- Sits at the end of a robot joint's motor shaft. It carries a magnetic encoder ring and backs the spring of a slipping clutch.
- Datum: the shoulder at the start of the shaft's seat, z = 0, with z toward the shaft's end.
- Shaft: hollow steel, 20 mm bore, seat 24.04 mm across, from z = 0 to 6.
- Disc spring: its inner edge, 25.2 mm across, presses at z = 0 with 225 N toward +z.
- Encoder ring: 28 mm bore, 38 mm outside, 2 mm thick, bonded on.
- The read head's face is at z = 7.5 and needs a 0.5 mm gap to the ring.
- 3,030 rpm, dry.
- It must come off again when the clutch is serviced.
- 12,000 a year.

The read head fixes the height: the ring's top must lie at z = 7, so its seat is at z = 5. A collar 27.95 mm across rises through the ring's bore and centres it.

All its surfaces are round and share one axis, so the hub is turned from free-cutting steel tube. Its 24 mm bore is pressed on the 24.04 mm seat until it meets the shoulder. Even if the whole hub were only as thick as its collar, that fit would give about 28 MPa. With friction of 0.12 it holds more than 1 kN against the spring's 225 N, with no screw or key to upset the balance.

Such a fit needs a proper grip for removal. Outside 30 mm the underside is cut back by 1.2 mm, so a puller's claws get under the rim. The spring's inner edge still has a full flat to press on.

CAD program (build123d, mm):

```python
"""Large encoder hub, drawn at its height in the joint: the shaft's shoulder, z = 0 in the brief, lies at z = 14 here."""

import math
from build123d import *

class Sizes:
    """A named set of sizes; it may start from another set."""

    def __init__(self, like=None, **sizes):
        vars(self).update(vars(like) if like else {}, **sizes)


LOWER_OFFSET = 7
WRIST_OFFSET = 133.3
WRIST_DROP = 99.7
LEAD_IN, EDGE = 0.5, 0.3
SLIP = 0.025
CLAMP_WIDTH = 12
LARGE_CLAMP = Sizes(name="Large", skin=57, band=57.8, outside=56, flange=45.5, pilot=41, bore=39, screw=5, screw_length=12, screw_at=51.3, seat=4)
RIM = Sizes(width=8, band=38.3, length=7.6, outside=37, pilot=34, bore=29.5, spigot=8.4, depth=8.8, screws=8, odd=15, screw_at=4, sunk=0.05, countersink=6.4)
LARGE = Sizes(
    name="Large", clamp=LARGE_CLAMP, rated=125, peak=150, motor=(1.7, 3),
    radius=59, neck=58, out=65, port=61, face=71, blend=16, wall=3.5, mouth=56.2, ribs=range(45, 316, 30),  # housing
    seam=36, seam_slope=22, top=58.5, top_slope=9, far_round=11, near_round=4.5, lean=2.5, lid_pad=None, lid_screw=12, pillars=(45, 135, 225, 315),  # lid
    seat=-37, gear=55, flex_flange=3, outer_face=-55, ring=42.5, ring_face=-62, teeth=32, roller=5, rollers=36, seal=4,  # gear, size 25
    cam=(-60, -52), cam_hub=-48, cam_bore=14, shaft_seal=(16, 21), hard_skin=1,
    screw=4, gear_circle=51, gear_screws=12, gear_first=0, gear_screw=25, out_circle=38.5, out_screws=16, out_first=11.25, out_screw=12, out_grip=4.5,  # as SHG-25
    stator=42.5, shrink=0.055, stator_bore=26, core=(-30, -8), end_turn=4, slots=18, poles=16, rotor_bore=15,  # motor
    back=-3, bearing="6805", journal=12.5, bearing_outside=18.5, bearing_width=7, race=14.4, shaft_bore=10, hub_bore=12, tube=9, hub_end=-78,
    snap_ring=1.5, snap_groove=0.6, tube_bore=7.5, tube_bearing="F6703", tube_rings=(8.5, 11.5),
    star_at=10, star=27, star_root=21, friction=20, clutch_strip=0.6, clutch_free=1.55, clutch_room=1, clutch_force=225, magnet=(14, 19), pillar=47, lid_post=12,  # brake and encoders
    board=52, board_flat=45, lane=50, window=(26, -10, 26), leads=47, lead_angle=240, lead_notch=8, lead_slot=(34, 13, -7.5), lead_guard=0, wire=2.6, phase=2.2, plug_height=15,
    plugs={"port power": (0, 32.5, 0), "port bus": (0, 32.5, -12), "brake": (0, 28, 17), "shaft power": (180, 30, 0), "shaft bus": (180, 30, 13), "motor": (270, 47, -2)},
    power_pitch=5, motor_pitch=3.5, pin_hole=1.8, plug_peg=None, heat_ribs=((-7, -36), (3, -36), (13, -36)))
SMALL = Sizes(
    name="Small", clamp=None, rated=14, peak=28, motor=(0.3, 0.9),
    radius=38.5, neck=38, out=44, face=44.4, blend=13, wall=2.5, mouth=35.9, ribs=(67.5, 112.5, 180, 247.5, 292.5),  # housing
    seam=26.5, seam_slope=20, top=57, top_slope=4, far_round=12, near_round=10, lean=2, lid_pad=(14, 13), lid_screw=6, pillars=(60, 180, 300),  # lid
    seat=-21, gear=35, flex_flange=2.5, outer_face=-35, ring=25, ring_face=-41, teeth=18, roller=3, rollers=32, seal=3,  # gear, size 14
    cam=(-39, -33), cam_hub=-29, cam_bore=9, shaft_seal=(11, 14), hard_skin=0.5,
    screw=3, gear_circle=32, gear_screws=8, gear_first=22.5, gear_screw=20, out_circle=22, out_screws=8, out_first=0, out_screw=10, out_grip=5,  # as SHG-14
    stator=25, shrink=0.035, stator_bore=15, core=(-15, -1), end_turn=3, slots=12, poles=10, rotor_bore=10,  # motor
    back=3, bearing="6803", journal=8.5, bearing_outside=13, bearing_width=5, race=9.95, shaft_bore=6.5, hub_bore=8, tube=6, hub_end=-52.8,
    snap_ring=1, snap_groove=0.4, tube_bore=4.25, tube_bearing="F6700", tube_rings=(5, 7.5),
    star_at=14, star=20, star_root=15, friction=13.5, clutch_strip=0.3, clutch_free=0.9, clutch_room=0.6, clutch_force=50, magnet=(10, 14.5), pillar=28.5, lid_post=7,  # brake and encoders
    board=33, board_flat=28, lane=32, window=(16, -8, 22), leads=26, lead_angle=203, lead_notch=5, lead_slot=(23, 11, -5), lead_guard=1.5, wire=1.6, phase=1.2, plug_height=12,
    plugs={"port power": (0, 21.5, 0), "port bus": (0, 21.5, -10), "brake": (0, 19, 12), "shaft power": (240, 19, 0), "shaft bus": (240, 19, 10), "motor": (250, 28, 0)},
    power_pitch=2.5, motor_pitch=2.5, pin_hole=1.2, plug_peg=Sizes(hole=1.3, out=1.34), heat_ribs=())  # upright Nano-Fit, Molex 105309
SMALL.port = round(WRIST_DROP - SMALL.face - RIM.length, 1)
LONG_NECK = Sizes(SMALL, port=WRIST_OFFSET - LOWER_OFFSET - SMALL.out - RIM.width)  # wrist 2
WEAR_RING = Sizes(thickness=2, flange=0.8, land=1.5, relief=0.5, press=0.05)
PRELOAD_SPRING = 1.5
FRICTION_WASHER = 1
STAR = 2
HUB = 6
PULLER_STEP = 1.2
MAGNET = 2
READER = (7, 10, 2.5)
AIR_GAP = 0.5
BOARD = 1.6
BOARD_POST = 12
TUBE_BEARING = 4
BEARING_FLANGE = 0.8
SNAP_PLAY = 0.1
SNAP_LAND = 1.8
CATCH = Sizes(body=4.5, length=8.5, hollow=2.75, hollow_depth=6, stem=2, stem_length=4, lift=2.5, gap=0.5, boss=8, bore_depth=9.2, vent=2)
for size in (LARGE, SMALL, LONG_NECK):  # the heights in a joint follow from its stack
    size.end = WEAR_RING.flange - size.out
    size.hub_at = size.star_at + STAR + FRICTION_WASHER + size.clutch_room
    size.magnet_at = size.star_at + STAR + FRICTION_WASHER + HUB
    size.board_at = size.magnet_at + MAGNET + AIR_GAP + READER[2]
    size.board_top = size.board_at + BOARD
    size.track_at = size.board_top + READER[2] + AIR_GAP
    size.plate_at = size.board_top + BOARD_POST
    size.guide_top = size.star_at - CATCH.gap
    size.catch = size.star + CATCH.gap + CATCH.stem
    size.front = size.ring_face - size.bearing_width
    size.tube_at = size.front - PRELOAD_SPRING - LEAD_IN
    size.tube_top = size.plate_at - BEARING_FLANGE + TUBE_BEARING + EDGE
    size.boss_end = size.back - size.snap_ring - SNAP_PLAY - SNAP_LAND
    size.clutch_bore = size.journal + 0.1
    size.reader = sum(size.magnet) / 2
    size.port_end = size.port + (CLAMP_WIDTH / 2 if size.clamp else RIM.length)


def chamfered(corners):
    """The points of an outline; a corner's third number is its chamfer."""
    points = []
    for before, here, after in zip(corners[-1:] + corners, corners, corners[1:] + corners[:1]):
        if len(here) == 2:
            points.append(here)
            continue
        for other in (before, after):
            share = here[2] / math.dist(here[:2], other[:2])
            points.append(tuple(a + (b - a) * share for a, b in zip(here[:2], other)))
    return points


def section(corners, plane=Plane.XZ):
    """A sketch through corners. Half sections, as (radius, height), lie on Plane.XZ to turn about z, on Plane.ZX about x."""
    with BuildSketch(plane) as drawn:
        Polygon(*chamfered(corners), align=None)
    return drawn.sketch


def encoder_hub_section(j):
    """Its underside is stepped for a puller's claws."""
    top, seat, step = j.magnet_at + MAGNET, j.magnet[0] - SLIP, j.hub_at + PULLER_STEP
    return [(j.hub_bore, j.hub_at, EDGE), (seat + 1, j.hub_at, EDGE), (seat + 1, step), (j.magnet[1], step, EDGE), (j.magnet[1], j.magnet_at, EDGE), (seat, j.magnet_at), (seat, top, EDGE), (j.hub_bore, top, EDGE)]


j = LARGE
corners = encoder_hub_section(j)

with BuildPart() as piece:
    revolve(section(corners), Axis.Z)

result = piece.part
```
